- What it does: shows people round a robot that the arm is live, as an even green light on its shoulder.
- Where it sits: in a window in the shoulder's cover, 96.4 x 18.4 mm with round ends. The cover is 3 mm thick and wraps round a right-angled, rounded corner there, so the window's ends lie 35 to 40 mm lower than its middle.
- Its outside must run on from the cover's surface without a step.
- Light source: one 5 mm LED, 8.6 mm high, behind the window's middle and pointing outward. This part has to hold it.
- It keeps dust and oil mist out of the arm and carries no load.
- 100 needed a year.

A curved light strip at 100 a year doesn't pay for a mould in clear plastic. Natural PA12, sintered from powder, scatters light well enough to glow, and is dyed green.

The lens is 96 x 18 mm with round ends, 0.2 mm smaller than the window on each side, which leaves room for glue. Its outer face is the same surface as the cover's, so no edge stands proud if it is glued in level. Nothing in the window stops it, so strips of tape across the outside must hold it level while the glue sets. The wall is 4 mm: thin enough to let light through, and 1 mm deeper than the cover, so the whole edge of the window is bonded and sealed.

Inside, 13 green LEDs follow the strip on a rail that is sintered in one piece with the lens. The brief's one LED can't light it evenly: it would shine forward into the wall over its tip, while the strip's ends lie 48 mm to the side and about 30 mm behind that tip, so the middle would show a bright spot and the ends stay dim. A row of domed 5 mm LEDs would show as dots, because their beam is usually about 30°, which is only 5 mm wide after 10 mm.

So the LEDs are flat ones with a beam of 120°, 8.3 mm apart on a flexible strip of 108 x 8 mm, 1 mm high with its LEDs. The rail's face lies 11 mm behind the wall, and the LEDs 10 mm. If one LED gives the wall straight before it 1, the others there add 2 x (0.35 + 0.07 + 0.02), which makes 1.9; midway between two LEDs it is 1.8. In the bend, where the LEDs fan out, it is still 1.2 to 1.4, and at the ends 1.2 and 1.6, so the light changes slowly along the strip and has no bright spot. The long edges get about 0.7 to 0.8 along the straight parts and 0.5 to 0.6 in the bend, which the scattering wall softens.

A 1.5 mm web joins the rail to one long edge of the lens. The other side is open, and the LED strip is laid in from there, round a bend of 15 mm radius. Its own tape holds it, with a drop of glue at both ends and in the bend. On top of the shoulder the rail stops about 5 mm clear of the arm's cables; if it were as long as the window, it would run into them. No separate lamp holder is needed, and the LEDs come off with the cover.

That changes the brief's light source. The lamp's designer is asked for this LED strip in place of the 5 mm LED, the harness's designer to bring the lamp's two leads to the rail's lower end, and the designer of the joint board that feeds them for 65 mA at 5 V, which is 5 mA for each LED.

CAD program (CadQuery, mm):

```python
"""Status lens, drawn where it sits on the shoulder. The origin is where the arm's first two joint axes meet; y runs up the first, x along the second.
The window faces (-1, 1, 0), and its heights are measured that way."""

import math
import cadquery as cq

COVER_WALL = 3
LIGHT_AT, LIGHT_L, LIGHT_W = 108, 96, 18
RAIL_AT, RAIL_R, RAIL_T = 63, 15, 1.5  # the LED rail's face from both axes, its bend and its thickness; LEDs 1 high then stand 10 behind the lens's wall
RAIL_END, RAIL_EDGE = 5, -5  # its ends from both axes, clear of the arm's cables; its open side
SHOULDER_ROWS = [
    (78, -124, -78, -124, 78), (78, -108, -78, -90, 78), (78, -94, -78, -35, 78), (79, -87, -78, 25, 78),
    (81, -83, -77, 59, 78), (82, -82, -72, 72, 78), (83, -81, -59, 77, 78), (87, -79, -25, 78, 78),
    (94, -78, 35, 78, 78), (104, -78, 85, 78, 78), (115, -78, 115, 78, 78)]
SHOULDER_COVER = dict(a=(-78, -72), b=(72, 78))
Z = cq.Vector(0, 0, 1)


def spaced(rows):
    """Rows at even steps, on smooth curves that never overshoot the given ones."""
    steps = [(math.dist(a[:2], b[:2]) + math.dist(a[2:4], b[2:4])) / 2 for a, b in zip(rows, rows[1:])]
    rates = [[(v - u) / h for u, v in zip(a, b)] for a, b, h in zip(rows, rows[1:], steps)]
    slopes = [rates[0], *([2 * p * q / (p + q) if p * q > 0 else 0 for p, q in zip(a, b)] for a, b in zip(rates, rates[1:])), rates[-1]]
    out, count = [], 4 * max(round(sum(steps) / 13), 22)
    for i in range(count + 1):
        s, k = i * sum(steps) / count, 0
        while k < len(steps) - 1 and s > steps[k]:
            s, k = s - steps[k], k + 1
        t, h = s / steps[k], steps[k]
        out.append([(1 + 2 * t) * (1 - t) ** 2 * a + t * (1 - t) ** 2 * h * p + t * t * (3 - 2 * t) * b + t * t * (t - 1) * h * q
                    for a, b, p, q in zip(rows[k], rows[k + 1], slopes[k], slopes[k + 1])])
    for _ in range(12):
        out = [out[0], *([(a + 2 * b + c) / 4 for a, b, c in zip(*three)] for three in zip(out, out[1:], out[2:])), out[-1]]
    return out[::4]


def arch(inner, outer, half):
    """The upper half of an oval."""
    mid, across, up = (inner + outer) * 0.5, (inner - outer) * 0.5, Z * half
    points = [mid + across * math.cos(k * math.pi / 8) + up * math.sin(k * math.pi / 8) for k in range(9)]
    bow = cq.Edge.makeSpline(points, tangents=[up * (math.pi / 8), up * (-math.pi / 8)], parameters=list(range(9)), scale=False)
    return cq.Wire.assembleEdges([bow, cq.Edge.makeLine(bow.endPoint(), bow.startPoint())])


def skin(wall=0):
    """The link's outer body or, with a wall, the room inside it."""
    rows, arches = spaced(SHOULDER_ROWS), []
    for k, row in enumerate(rows):
        before, after, ends = rows[max(k - 1, 0)], rows[min(k + 1, len(rows) - 1)], []
        for i, j in ((0, 2), (2, 0)):
            across = (cq.Vector(*row[j:j + 2]) - cq.Vector(*row[i:i + 2])).normalized()
            normal = (cq.Vector(*after[i:i + 2]) - cq.Vector(*before[i:i + 2])).cross(Z).normalized()
            ends.append(cq.Vector(*row[i:i + 2]) + across * (wall / abs(across.dot(normal))))
        arches.append(arch(*ends, row[4] - wall))
    upper = cq.Solid.makeLoft(arches)
    return cq.Workplane(obj=upper.fuse(upper.mirror("XY")))


def cover_plane(cover):
    a, b = cq.Vector(*cover["a"]), cq.Vector(*cover["b"])
    along = (b - a).normalized()
    return cq.Plane(origin=a, xDir=along, normal=Z.cross(along))


def light_window(play):
    return (
        cq.Workplane(cover_plane(SHOULDER_COVER))
        .workplane(offset=20)
        .center(LIGHT_AT, 0)
        .slot2D(LIGHT_L + play, LIGHT_W + play)
        .extrude(100)
    )


def rail_part(reach, r, low):
    return (
        cq.Workplane("XY", origin=(80 - reach, reach - 80, low))
        .rect(160, 160)
        .extrude(60)
        .edges("|Z")
        .fillet(r)
    )


# The web, the rail, and the space behind both. The web is drawn too wide; the lens's outline trims it
rail = (
    rail_part(90, RAIL_R, LIGHT_W / 2 - RAIL_T)
    .union(rail_part(RAIL_AT, RAIL_R, RAIL_EDGE))
    .cut(rail_part(RAIL_AT - RAIL_T, RAIL_R - RAIL_T, -LIGHT_W))
    .intersect(cq.Workplane("XY", origin=(-RAIL_END - 50, RAIL_END + 50, 0)).box(100, 100, 2 * LIGHT_W))
)
room = skin(COVER_WALL + 1).intersect(light_window(4)).cut(rail)

result = skin().intersect(light_window(0)).cut(room)
```
